In a sealant dispenser, a hard anodised aluminium sleeve holds the cartridge. Operators screw it in and out by hand several times a shift. We want its female thread as a separate piece that can be replaced when worn.

Zero is the rear face of an aluminium wall, positive toward the nozzle. The wall is 16 mm thick with a Ø56 bore. The sleeve's thread is M50 × 3, and its end stops at +4 mm. From behind, a spacer's Ø50.9 spigot reaches to +2.5 and must be centred; the spacer's Ø56 shoulder sits at −3 and is clamped forward by four M4 screws, 33.3 mm from the axis. The cartridge's Ø45.5 rim passes through from the front.

Sealant pressure pulls the sleeve forward with up to 1,100 N. One per dispenser; 20 a year.

Phosphor bronze is chosen because a hard anodised thread doesn't gall in it, even when dry and turned often.

The pull is forward, so the nut goes in from behind and its 3 mm flange bears on the wall's rear. The flange is Ø60 and clears the four screws. 1,100 N on its ring of 360 mm² press with 3 MPa. The Ø56.05 body is a light press fit: it centres the nut and helps to stop it turning, while the flange is there for the pull. A worn nut is pushed out to the rear.

The thread runs from +2.5 to the front, and the sleeve engages it by about 11.5 mm, nearly four turns. Its core of about Ø46.7 lets the cartridge's rim pass. A small bevel at the mouth helps the sleeve to start.

Behind the thread a Ø51 recess, 5.5 mm deep, centres the spacer. Recess and thread are turned in one chucking from tube, so sleeve and spacer share an axis.

CAD program (OpenSCAD, mm):

```openscad
// Retainer nut. Bronze, in which the hard anodised sleeve (the retainer) doesn't gall. It is pressed into the aluminium wall (the motor wall) from behind, and can be changed alone.
// z runs toward the nozzle; the wall's rear face, the brief's zero, lies at z = 154.

$fn = 96;

LEAD_IN = 0.5;
PRESS = 0.05;
MOTOR_WALL = [154, 170];
NUT = 56;
NUT_FLANGE = [60, 3];
NUT_RECESS = 51;
CARTRIDGE_LIP = [45.5, 1.5];
RETAINER = 50;
RETAINER_START = 158;

CARTRIDGE_START = RETAINER_START - CARTRIDGE_LIP[1];
NUT_START = MOTOR_WALL[0] - NUT_FLANGE[1];
bore = RETAINER;

start = MOTOR_WALL[0];
end = MOTOR_WALL[1];
flange = NUT_FLANGE[0];
seat = NUT + PRESS;

rotate_extrude()
    polygon([
        [NUT_RECESS / 2, NUT_START + LEAD_IN],
        [NUT_RECESS / 2 + LEAD_IN, NUT_START],
        [flange / 2, NUT_START],
        [flange / 2, start],
        [seat / 2, start],
        [seat / 2, end - LEAD_IN],
        [seat / 2 - LEAD_IN, end],
        [(RETAINER + 1) / 2, end],
        [bore / 2, end - (RETAINER + 1 - bore) / 2],
        [bore / 2, CARTRIDGE_START],
        [NUT_RECESS / 2, CARTRIDGE_START]
    ]);
```
